Each finger joint of our prosthetic hand has a fork, and we need the half that turns inside it. The 3 mm axle is fixed in your half and is the origin: y along it, x toward your link, z toward the palm.

With the joint straight, the fork offers 4.0 mm between its bush flanges. Its cheeks reach 3.3 mm from the axle. On the far side, a ledge from x = -2.45 to -4.6 has its underside at z = 1.6; your half must meet it there as the straight stop, with 640 N. Solid metal begins at x = -4.2. From straight, the joint folds 90° toward the palm.

Your link is a 6 (y) × 4 mm bar that starts at x = 4.2, cross-pinned with 1 mm along y at x = 5.9. A 12 mm bellows, 12.5 when filled, at z = -9.2 pushes along +x with 168 N. Its end plate, 12 mm across and bevelled to 11 over the last 0.3 mm at its back, seats at x = 7.3, keyed 5.4 (z) × 4.2 × 1.9, and lifts out toward -z. 220 a year, in sweat.

Three things share a very small space: the eye, the stop and the bellows' seat.

The eye is 3.95 mm wide, 0.05 less than the gap, and bored 2.99 mm to grip the axle. Its palm side has a radius of 2.4 mm, which clears the ledge's edge at 2.45.

Past the eye, the profile steps down to a square heel. It ends at x = -3.0 with its top at z = 1.6, and so overlaps the ledge by 0.55 mm. Its corner swings at 3.4 mm, inside the 4.2 available. A heel out to x = -3.5 would overlap by 1.05 mm and bear only 640 / (1.05 × 3.95) = 154 MPa. But with the joint folded 90°, the heel points at the bellows, and the filled bellows' near side lies at 9.2 - 6.25 = 2.95 mm from the axle: the longer heel would dig in by 0.55 mm. Mine touches by 0.05 mm, which the soft bellows can give. On its shorter lever the stop's force rises to 640 × 2.98 / 2.73 = 699 N, and the pressure to 699 / (0.55 × 3.95) = 322 MPa, which the metal still bears. The fork's designer must reckon with the same force and pressure on the ledge.

From x = 3.35, just beyond the fork's cheeks, the body widens to 8 mm for the bar's socket. A 2 mm bracket with an open 4.3 mm slot carries the bellows, at 168 × 5.3 / 4.8 = 185 MPa.

I chose 7075-T73 bar, milled, and anodised against sweat. The T6 temper is stronger, but won't do: the pressed axle leaves about 180 MPa of lasting tension round the eye, and in salt T6 can crack from about 50 when pulled across its grain. T73 stands about 300 there and yields near 400. The bore's 2.99 mm is its size after anodising: a 10 µm film closes it by up to 0.01 mm, which would double the grip.

The model, in CadQuery:

```python
"""Hinge tongue. Its square heel, inside the fork, is the stop of the straight joint."""

import math
import cadquery as cq

LEVER = 9.2  # from the axle to the bellows' axis
BELLOWS_L = 11.2
FITTING_T = 1.7
KEY_W = 4.2
KEY_L = 5.4
KEY_PLAY = 0.1
KNUCKLE_R, HINGE_W, HINGE_TOP, NOSE_PLAY = 2.85, 8, 3.3, 0.05  # slim, so that the bellows lies close on the hinge
STOP_Z = 1.6
HEEL_L = 3.0  # with the joint folded, a longer heel would dig into the filled bellows
TONGUE_W = 3.95
EYE_R, HEEL_ANGLE = 2.4, 35  # round the tongue's eye, and down from it to the heel
TONGUE_END = HINGE_TOP + NOSE_PLAY
EYE_SLOPE, HEEL_R, RAMP_AT, RAMP_ANGLE, BLEND = 7.5, 3, 3.9, 60, 1.7  # the tongue's back, and the step up to its socket
AXLE_SEAT = 2.99  # after anodising; the press needs 7075-T73, as T6 can crack in sweat
BUSH_SEAT = 4.03
BRACKET_T, BRACKET_END, BRACKET_FILLET = 2, 11.9, 1.05  # 100 MPa at the root at 8 bar, 190 at 15
HALF_BEVEL = 0.8  # on the edges that an elastic band, which straightens the finger, is drawn over
SHOULDER = BELLOWS_L / 2 + FITTING_T
HALF_END = SHOULDER + BRACKET_T
SLOT_FLOOR, SLOT_CORNER = (KEY_L + KEY_PLAY) / 2 - LEVER, 1.59  # of the bracket's slot
BONE_W, BONE_H, BONE_EDGE, LEAD_IN = 6, 4, 0.8, 0.3  # drawn flat bar with round edges
SEAT, ROOF_END, ROOF_R, SOCKET_PLAY = 4.2, 6, 0.8, 0.08  # a bar bottoms at SEAT; the socket's mouth slopes from ROOF_END down to the bracket
PIN_D = 1
PIN_AT = 5.9


def tan(angle):
    return math.tan(math.radians(angle))


def rounded_polygon(corners):
    """An outline through (x, y, radius) corners."""
    points = [corner[:2] for corner in corners]
    outline = cq.Sketch().polygon(points + points[:1])
    for x, y, radius in corners:
        if radius:
            outline = outline.reset().vertices(cq.selectors.NearestToPointSelector((x, y, 0))).fillet(radius)
    return outline.reset()


def half_profile(fork, root=BRACKET_FILLET):
    """Side view of a hinge half: its bracket, its nose round the axle, and the sloping mouth of its socket."""
    if fork:
        nose = [(-KNUCKLE_R, -KNUCKLE_R, KNUCKLE_R), (-KNUCKLE_R, HINGE_TOP, KNUCKLE_R)]
    else:
        brow = -EYE_R * tan(HEEL_ANGLE / 2)
        nose = [(TONGUE_END, -KNUCKLE_R, 0), (-HEEL_L, (TONGUE_END + HEEL_L) * tan(EYE_SLOPE) - KNUCKLE_R, HEEL_R), (-HEEL_L, STOP_Z, 0),
                (brow - (EYE_R - STOP_Z) / tan(HEEL_ANGLE), STOP_Z, BLEND), (brow, EYE_R, EYE_R),
                (RAMP_AT, EYE_R, BLEND), (RAMP_AT + (HINGE_TOP - EYE_R) / tan(RAMP_ANGLE), HINGE_TOP, 0)]
    return rounded_polygon([(HALF_END, -KNUCKLE_R, 0), (HALF_END, -BRACKET_END, 0), (SHOULDER, -BRACKET_END, 0), (SHOULDER, -KNUCKLE_R, root), *nose, (ROOF_END, HINGE_TOP, ROOF_R)])


def key_slot():
    """The bracket is open to the back. A port, screwed into each end plate of the bellows, clamps it to its bracket.
    Slacken both, and the bellows lifts out with them and their hose."""
    return (
        cq.Sketch()
        .push([(0, SLOT_FLOOR - BRACKET_END / 2)])
        .rect(KEY_W + KEY_PLAY, BRACKET_END)
        .reset()
        .vertices()
        .fillet(SLOT_CORNER)
        .reset()
    )


def bar_section(play=0):
    return cq.Sketch().rect(BONE_W + play, BONE_H + play).vertices().fillet(BONE_EDGE + play / 2).reset()


def hinge_half(fork):
    """What fork and tongue share. A bar is bonded into the socket with epoxy and pinned. It bears on the socket's floor and roof, 3.4 apart:
    220 N at a grip and 480 when the finger gives way, which is 37 and 80 MPa in the side walls."""
    half = cq.Workplane("XZ").placeSketch(half_profile(fork)).extrude(HINGE_W / 2, both=True)
    for plane, edges in (
        ("YZ", [(way * HINGE_W / 2, HINGE_TOP) for way in (1, -1)]),
        ("XY", [(HALF_END, way * HINGE_W / 2) for way in (1, -1)]),
    ):
        half = half.cut(cq.Workplane(plane).pushPoints(edges).polygon(4, 2 * HALF_BEVEL).extrude(1.5 * BRACKET_END, both=True))
    half = half.cut(cq.Workplane("YZ").workplane(offset=SEAT).placeSketch(bar_section(SOCKET_PLAY)).extrude(HALF_END))
    half = half.cut(cq.Workplane("YZ").workplane(offset=SHOULDER - LEAD_IN).placeSketch(key_slot()).extrude(BRACKET_T + 2 * LEAD_IN))
    for x, d in ((0, BUSH_SEAT if fork else AXLE_SEAT), (PIN_AT, PIN_D)):
        half = half.cut(cq.Workplane("XZ").center(x, 0).circle(d / 2).extrude(HINGE_W, both=True))
    return half


cheeks = (
    cq.Workplane("XY", origin=(TONGUE_END - HINGE_W, 0, 0))
    .rarray(1, TONGUE_W + HINGE_W, 1, 2)
    .box(HINGE_W, HINGE_W, HINGE_W, centered=(False, True, True))
)
tongue = hinge_half(fork=False).cut(cheeks)

result = tongue
```
